Strip is tapped inside a stamping die while still lifted. This sprung plate backs it. Positions: (x,y) in mm from the die's centre; z from the fixed base below; slashes give all combinations.
- Strip: x 2..35, 2.5 thick, fed toward -y, underside at z 20. It sinks 3 mm each stroke, and the plate with it.
- Strippers push down from both sides; their faces end at y -26 and 48, where the edges are broken by 0.25 mm.
- Room: y -28.5..50.5, x from -72 to 150, up to z 23.
- Taps M8 (24,24.5) and M3 (14.75,-5.75) hang to z 17 and 18. For service they slide out toward -x with the plate raised.
- Four 19 mm springs, together 360 N raised and 420 N sunk, end at z 8 when raised: (-22/62,-11/33).
- Guide bushes, 17 outside: (97.5,-5.5/27.5) (-58,8.5).
- M8 shoulder screws from below limit the rise; shoulders end at z 3.5: (83,11) (-39,8.5).
- Tapping oil must drain.
- 12 a year.

Plate and strip have to sink together, so their tops are level: a groove 2.5 mm deep holds the 2.5 mm strip. The plate is 78 mm wide and reaches 2 mm under each stripper. With the edges broken by 0.25 mm, a land about 1.5 mm wide is left on each side to push it down.

Forces are small, at most 420 N from the springs, so C45 is enough. It is milled from both sides and ground, 187 x 78 x 19 mm. Its underside is 3.5 mm above the base, 0.5 mm more than the strip sinks.

The groove is 34 mm wide, 0.5 mm a side more than the strip, and its mouth flares by 1.5 mm over 8 mm to catch the strip's end.

Slots 11 and 6 mm wide run from the taps to the left edge, so the taps can leave sideways. They are 10 mm deep, and the taps hang 5.5 mm below the top at most. Holes of 9 and 4 mm under the taps drain the oil. Pockets 4.5 mm deep hold the springs in place.

CAD program (CadQuery, mm):

```python
"""Floating plate. Its top is flush with the strip's, so the strippers take both down together until the groove is level with the dies.
z = 0 is the plate's underside, which is 3.5 mm above the base when raised."""

import math
import cadquery as cq


def across(offset, *xs):
    """Places on both sides of the tapping unit's centre line."""
    return [(x, UNIT_Y + side * offset) for x in xs for side in (-1, 1)]


def station(number, offset=(0, 0)):
    return PILOT_X + offset[0], FIRST_Y - number * FEED + offset[1]


EDGE = 0.8
DEBURR = 0.25
LEAD_IN, LEAD_IN_L = 1.5, 8  # the flare of each mouth that something slides into
STRIP_T = 2.5
LIFT = 3
FEED, FIRST_Y, PILOT_X = 16.75, 125, 24
SMALL = (-9.25, 3.25)  # the M3 hole of the terminal, from its M8 hole
PARALLEL_H, SHOE_T, DIE_BACKING_T, DIE_T = 55, 40, 12, 25
Z_BACKING = PARALLEL_H + SHOE_T
Z_DIE = Z_BACKING + DIE_BACKING_T
Z_STRIP = Z_DIE + DIE_T
UNIT_Y = 11
DIE_GAP = 79
TAPS = [(station(6), 8), (station(8, SMALL), 3)]  # place, diameter
BASE_T, STRIP_ROOM = 20, 0.5  # the room over and beside the lifted strip
FLOAT_TRAVEL = LIFT + STRIP_ROOM
Z_FLOAT = Z_BACKING + BASE_T + FLOAT_TRAVEL
Z_UNIT = Z_STRIP + LIFT + STRIP_T + STRIP_ROOM
PEDESTAL_X = -72
FLOAT_START, FLOAT_END = PEDESTAL_X + 1, 116
FLOAT_T, FLOAT_W = Z_UNIT - STRIP_ROOM - Z_FLOAT, DIE_GAP - 1
FLOAT_CORNER_R = 3
BETWEEN_TAPS = 8.5
FLOAT_GUIDES = [*across(16.5, 97.5), (-58, BETWEEN_TAPS)]
FLOAT_BUSH_D = 17
LIMIT_BOLTS = [(83, UNIT_Y), (-39, BETWEEN_TAPS)]
FLOAT_SPRINGS, FLOAT_SPRING_SEAT = across(22, -22, 62), 18
FLOAT_SPRING_HOLE, FLOAT_SPRING_FITTED = 20, 46  # four give 360 N, more than both taps push
GROOVE_X, STRIP_W = 18.5, 33  # the notched strip
GROOVE_W = STRIP_W + 2 * STRIP_ROOM
TAP_SLOT_ROOM = 3
TAP_SLOT_DEPTH = 10

top = FLOAT_T

plate = (
    cq.Workplane("XY", origin=((FLOAT_START + FLOAT_END) / 2, UNIT_Y, 0))
    .box(FLOAT_END - FLOAT_START, FLOAT_W, top, centered=(True, True, False))
    .edges("|Z").fillet(FLOAT_CORNER_R)
    .faces("<Z").edges().chamfer(EDGE)
    .faces(">Z").edges().chamfer(DEBURR)
)

guides = cq.Workplane("XY").pushPoints(FLOAT_GUIDES).circle(FLOAT_BUSH_D / 2).extrude(top)
bolts = cq.Workplane("XY").pushPoints(LIMIT_BOLTS).circle(8 / 2).extrude(top)
springs = (
    cq.Workplane("XY")
    .pushPoints(FLOAT_SPRINGS)
    .circle(FLOAT_SPRING_HOLE / 2)
    .extrude(FLOAT_SPRING_FITTED - FLOAT_SPRING_SEAT - BASE_T - FLOAT_TRAVEL)
)
plate = plate.cut(guides).cut(bolts).cut(springs)

groove = (
    cq.Workplane("XY", origin=(GROOVE_X, UNIT_Y, top - STRIP_T))
    .rect(GROOVE_W, FLOAT_W + 30)
    .extrude(STRIP_T)
)
# flares the groove's mouth all round
lead_in = (
    cq.Workplane("XZ", origin=(GROOVE_X, UNIT_Y + FLOAT_W / 2, top - STRIP_T / 2))
    .rect(GROOVE_W + 2 * LEAD_IN, STRIP_T + 2 * LEAD_IN)
    .extrude(LEAD_IN_L, taper=math.degrees(math.atan2(LEAD_IN, LEAD_IN_L)))
)
plate = plate.cut(groove).cut(lead_in)

for (x, y), d in TAPS:
    slot_end, slot_w = PEDESTAL_X - 5, d + TAP_SLOT_ROOM
    tap_slot = (
        cq.Workplane("XY", origin=((x + slot_end) / 2, y, top - TAP_SLOT_DEPTH))
        .slot2D(x - slot_end + slot_w, slot_w)
        .extrude(TAP_SLOT_DEPTH)
    )
    drain = cq.Workplane("XY").center(x, y).circle((d + 1) / 2).extrude(top)  # drains oil and fines
    plate = plate.cut(tap_slot).cut(drain)

result = plate
```
